Design the adjusting needle of a small air throttle, used at up to 10 bar and turned with a 0.6 x 3.5 mm screwdriver. It works in a brass sleeve; measured outward from the edge of its 5 mm seat, the sleeve has a 118° conical seat face, air holes between 0.5 and 3.5 mm, an M7 x 0.5 thread from 1.5 to 11.7, then a smooth 9 mm bore up to 19, and a stop ring at 19.5. A 7 x 1 O-ring on the needle seals in that bore.

The first three turns should open no more than about 1 mm², for slow strokes, yet at the stop ring the whole seat must be free. It has to shut without jamming or crushing the seat, even at 2 N·m, and keep its setting under vibration. Yearly need: 6,000.

Two tapers settle the metering. The first, 2° a side and 1.5 mm long, starts at 4.98 mm and opens 0.97 mm² in three turns. A 10° taper follows, and after eight turns, 4 mm, the tip stands 1.3 mm clear of the seat, which frees its full 19.6 mm².

A 118° cone behind the tapers lands on the seat's face, so the slender part can't wedge. At 2 N·m, more than the slot itself can pass, the thread pushes with about 1.4 kN, or 205 MPa on that face, which brass C360 stands. The head's top is at 15.5 mm when shut, so it meets the stop ring after exactly those 4 mm.

The M7 x 0.5 thread has a lead angle of 1.4° and locks itself; the O-ring, in a 7.4 mm groove in the 8.9 mm head, adds friction and stays in the smooth bore throughout. Tapers, cone, thread and head are turned in one chucking, with a 1.1 mm thread relief under the head. The 0.8 mm slot is sawn afterwards.

The part in CadQuery (millimetres):

```python
"""Spindle."""

from math import radians, tan
import cadquery as cq

DRILL_POINT, LEAD_ANGLE = 118, 30
LEAD = 0.1  # lead-in of the spindle's head, a side
GLAND_W = 1.3
MOUTH_D = 9
RELIEF_W = 1.1
SEAT_D, SEAT_Z = 5, 5.5
THREAD_D = 7  # M7 x 0.5, DIN 13-3
STOP_Z = 25
STROKE = 4
NEEDLE_D, STEM_D = SEAT_D - 0.02, 5.8  # the cone between them shuts on the seat's face
FINE_ANGLE, FINE_L = 2, 1.5  # degrees a side; meters 0.2 to 1 mm2 over the first 3 turns
COARSE_ANGLE, COARSE_L = 10, 1.2  # 3.5 mm2 at 5 turns, the seat's whole bore at 8
FINE_D = NEEDLE_D - 2 * FINE_L * tan(radians(FINE_ANGLE))
TIP_D, TIP_Z = FINE_D - 2 * COARSE_L * tan(radians(COARSE_ANGLE)), -FINE_L - COARSE_L
THREAD_Z, RELIEF_D = 3.8, 6.2
STEM_TOP_Z = THREAD_Z - (THREAD_D - STEM_D) / 2
HEAD_D, HEAD_Z, HEAD_CHAMFER = MOUTH_D - 0.1, 12, 0.1
TOP_Z = STOP_Z - SEAT_Z - STROKE
SPINDLE_GLAND_D, SPINDLE_GLAND_Z = 7.4, HEAD_Z + 0.6
SLOT_W, SLOT_DEPTH = 0.8, 1  # for a screwdriver blade 0.6 x 3.5, ISO 2380


def point_length(d):
    """Length of a drill's point up to the diameter d."""
    return d / 2 / tan(radians(DRILL_POINT / 2))


def lead_length(rise):
    """Length of a lead-in cone that rises so much a side."""
    return rise / tan(radians(LEAD_ANGLE))


NEEDLE_Z, STEM_Z = point_length(NEEDLE_D - SEAT_D), point_length(STEM_D - SEAT_D)


def turned(*profile):
    """Solid of revolution about z, from (diameter, z) corners."""
    return (
        cq.Workplane("XZ")
        .polyline([(d / 2, z) for d, z in profile])
        .close()
        .revolve(360, (0, 0), (0, 1))
    )


relief_z = HEAD_Z - RELIEF_W
gland_top_z = SPINDLE_GLAND_Z + GLAND_W

# Metering tapers, shut-off cone, stem, thread with its relief, and head with its gland
spindle = turned(
    (0, TIP_Z), (TIP_D, TIP_Z), (FINE_D, -FINE_L), (NEEDLE_D, NEEDLE_Z), (STEM_D, STEM_Z), (STEM_D, STEM_TOP_Z),
    (THREAD_D, THREAD_Z), (THREAD_D, relief_z), (RELIEF_D, relief_z), (RELIEF_D, HEAD_Z),
    (HEAD_D - 2 * LEAD, HEAD_Z), (HEAD_D, HEAD_Z + lead_length(LEAD)),
    (HEAD_D, SPINDLE_GLAND_Z), (SPINDLE_GLAND_D, SPINDLE_GLAND_Z),
    (SPINDLE_GLAND_D, gland_top_z), (HEAD_D, gland_top_z),
    (HEAD_D, TOP_Z), (0, TOP_Z))
spindle = spindle.faces(">Z").edges().chamfer(HEAD_CHAMFER)

# Screwdriver slot
slot = cq.Workplane("XY", origin=(0, 0, TOP_Z)).rect(MOUTH_D, SLOT_W).extrude(-SLOT_DEPTH)

result = spindle.cut(slot)
```
